- Carries a drone's payload of up to 5 kg, hung below the hub on rubber-mounted rails.
- Datum: hub centre; x sideways, y rearward; mm.
- Above: four hangers, feet 26 x 7, centred at (±30,±40). Each takes two 2.9 mm tapping screws, 19 apart in x.
- Below: payload modules on four M4 screws at (±40,±25). Threads must survive frequent changes.
- A driver must reach screw heads above the tray at (±49.4,±28.5) without removing it.
- Stay within x ±80 and y ±95, clear of an aerial and the payload's sockets.
- Landings double the load to 98 N.
- Outdoors, 0 to 55 °C; 50 a year.

The load enters 15 mm from the hangers' line, so a flat plate is enough. I use 6061 sheet, 2 mm thick, laser-cut. The weakest section runs through slot, standoff holes and notches, 13.5 mm from that line, where 27 mm of width remains. At 98 N it sees 49 N x 13.5 mm / 18 mm³ = 37 MPa.

The outline is 102 x 104 mm with 6 mm corners, which leaves about 10 mm of metal outside the hangers' screws.

- Four 7.1 mm holes take clinched steel standoffs, because M4 threads in 2 mm aluminium would soon wear out. These seats are finished to size after cutting and kept free of anodising.
- Eight 3.2 mm holes pass the hangers' screws.
- Four notches, 5 mm wide, open from the side edges under the screw heads, so a driver passes straight up.
- Five slots of 56 x 8 mm lighten the middle, inside the standoffs.

CAD program (CadQuery, mm):

```python
"""Payload tray. x and y as in the brief; z points up from the tray's underside, 44 mm below the hub's centre."""

import math
import cadquery as cq

M3_CLEAR = 3.2
RAIL_X = 30
TRAY_HANGER_Y = 40
HANGER_SCREW_X = 9.5
TRAY, TRAY_T, TRAY_R, TRAY_SLOT, TRAY_SLOT_PITCH, TRAY_HOLES = (102, 104), 2, 6, (56, 8), 14, (80, 50)
DRIVER_NOTCH = 5
STANDOFF_D = 7.1
BOARD_HOLE_R = 57
BOARD_HOLE_ANGLES = (30, 150, 210, 330)


def polar(r, angle):
    return r * math.cos(math.radians(angle)), r * math.sin(math.radians(angle))


def mirrored(x, y):
    return [(sx * x, sy * y) for sy in (1, -1) for sx in (1, -1)]


BOARD_HOLES = [polar(BOARD_HOLE_R, a) for a in BOARD_HOLE_ANGLES]
STANDOFFS = mirrored(TRAY_HOLES[0] / 2, TRAY_HOLES[1] / 2)
TRAY_SCREWS = [(x + s * HANGER_SCREW_X, y) for x, y in mirrored(RAIL_X, TRAY_HANGER_Y) for s in (1, -1)]

tray = (
    cq.Workplane("XY")
    .box(*TRAY, TRAY_T, centered=(True, True, False))
    .edges("|Z")
    .fillet(TRAY_R)
    .faces(">Z")
    .workplane(origin=(0, 0, TRAY_T))
    .rarray(1, TRAY_SLOT_PITCH, 1, 5)
    .slot2D(*TRAY_SLOT)
    .cutThruAll()
    .pushPoints(STANDOFFS)
    .circle(STANDOFF_D / 2)
    .cutThruAll()
    .pushPoints(TRAY_SCREWS)
    .circle(M3_CLEAR / 2)
    .cutThruAll()
    .pushPoints([(math.copysign(TRAY[0] / 2, x), y) for x, y in BOARD_HOLES])
    .slot2D(TRAY[0] - 2 * BOARD_HOLES[0][0] + DRIVER_NOTCH, DRIVER_NOTCH)
    .cutThruAll()
)

result = tray
```
